A small camera has to sit at any height on a round mast, 8 mm across, and tilt by hand between 10° and 50° below level, with a firm stop at both ends. This part joins the two. The camera's holder is a fork with a 4 mm gap, and it pivots on an M3 bolt that lies crosswise, 11 mm ahead of the mast's axis. The fork's cheeks have a radius of 4 mm round the bolt, and the flat floor of the gap is 5.5 mm from it. Camera and holder weigh under 20 g. The part must not mark the mast or creep down it under a racing car's vibration, and it must shift after loosening one screw. Two a year.

One screw to set the height means a slit clamp, and the fork needs a tongue; printing both as one nylon piece avoids a joint. Nylon also spares the mast's surface.

The ring is 12 mm across and 12 mm tall, for a long grip. Its bore is 8.25 mm, so it slides freely as printed. Closing that play takes π × 0.25 = 0.8 mm of the slit, which is 1.5 mm wide. An M2.5 screw crosses the slit 8.5 mm behind the mast's axis, in a block 7.5 mm wide.

The tongue points forward and is 4 mm thick, to fill the fork, with a 3.2 mm hole for the bolt that squeezes the cheeks onto it. Its front end is cut to two flats, one square to the camera's sight at 10° and one at 50°. The fork's floor lies flat against one of them at each end of the tilt, so the stop bears on a face and not on an edge.

The part in FreeCAD (millimetres):

```python
"""Collar."""

import math

import FreeCAD as App
import Part
from FreeCAD import Vector

M25_CLEAR = 2.9
M3_CLOSE = 3.2
LEAD_IN = 0.3
MAST_BORE = 8.25
SLIT = 1.5
PINCH_W = 7.5
COLLAR_D = 12
COLLAR_Z0 = -7
COLLAR_Z1 = 5
PINCH_Y = 8.5
PIVOT_Y = -11
TONGUE_T = 4
FORK_R = 4
TILT_RANGE = (10, 50)
STOP_START = 2.5
BAR_Z = 5.5


def end_edges(part, diameter):
    """The circles of that diameter at both ends of a round piece."""
    return [e for e in part.Edges
            if isinstance(e.Curve, Part.Circle) and abs(2 * e.Curve.Radius - diameter) < 0.005]


# Round collar and pinch block in one profile
x = PINCH_W / 2
y0 = math.sqrt((COLLAR_D / 2) ** 2 - x ** 2)
y1 = PINCH_Y + 3.5
right = Vector(x, y0, COLLAR_Z0)
left = Vector(-x, y0, COLLAR_Z0)
arc = Part.Arc(left, Vector(0, -COLLAR_D / 2, COLLAR_Z0), right).toShape()
block = Part.makePolygon([right, Vector(x, y1, COLLAR_Z0), Vector(-x, y1, COLLAR_Z0), left])
profile = Part.Face(Part.Wire([arc] + block.Edges))
collar = profile.extrude(Vector(0, 0, COLLAR_Z1 - COLLAR_Z0))


# The tongue's two flats stop the floor of the camera's fork, BAR_Z from the bolt, at the ends of its tilt
def flat(tilt, up):
    turn = App.Rotation(Vector(1, 0, 0), tilt)
    return Vector(-TONGUE_T / 2, PIVOT_Y, 0) + turn.multVec(Vector(0, -BAR_Z, up))


high, low = TILT_RANGE
start = Vector(-TONGUE_T / 2, 0, FORK_R)
outline = Part.makePolygon([
    start,
    Vector(-TONGUE_T / 2, PIVOT_Y, FORK_R),
    flat(high, FORK_R),
    flat(high, STOP_START),
    flat(low, -STOP_START),
    flat(low, -FORK_R),
    Vector(-TONGUE_T / 2, 0, flat(low, -FORK_R).z),
    start,
])
tongue = Part.Face(outline).extrude(Vector(TONGUE_T, 0, 0))
tongue = tongue.cut(Part.makeCylinder(M3_CLOSE / 2, 2 * TONGUE_T, Vector(-TONGUE_T, PIVOT_Y, 0), Vector(1, 0, 0)))
collar = collar.fuse(tongue).removeSplitter()

# The bore's seam is turned to +y, where the slit removes it
bore = Part.makeCylinder(MAST_BORE / 2, COLLAR_Z1 - COLLAR_Z0 + 2, Vector(0, 0, COLLAR_Z0 - 1))
bore.rotate(Vector(0, 0, 0), Vector(0, 0, 1), 90)
collar = collar.cut(bore)
collar = collar.makeChamfer(LEAD_IN, end_edges(collar, MAST_BORE))

collar = collar.cut(Part.makeBox(SLIT, 2 * PINCH_Y, 2 * COLLAR_D, Vector(-SLIT / 2, 0, -COLLAR_D)))
collar = collar.cut(Part.makeCylinder(M25_CLEAR / 2, COLLAR_D, Vector(-COLLAR_D / 2, PINCH_Y, 0), Vector(1, 0, 0)))

result = collar.removeSplitter()
Part.show(result)
```
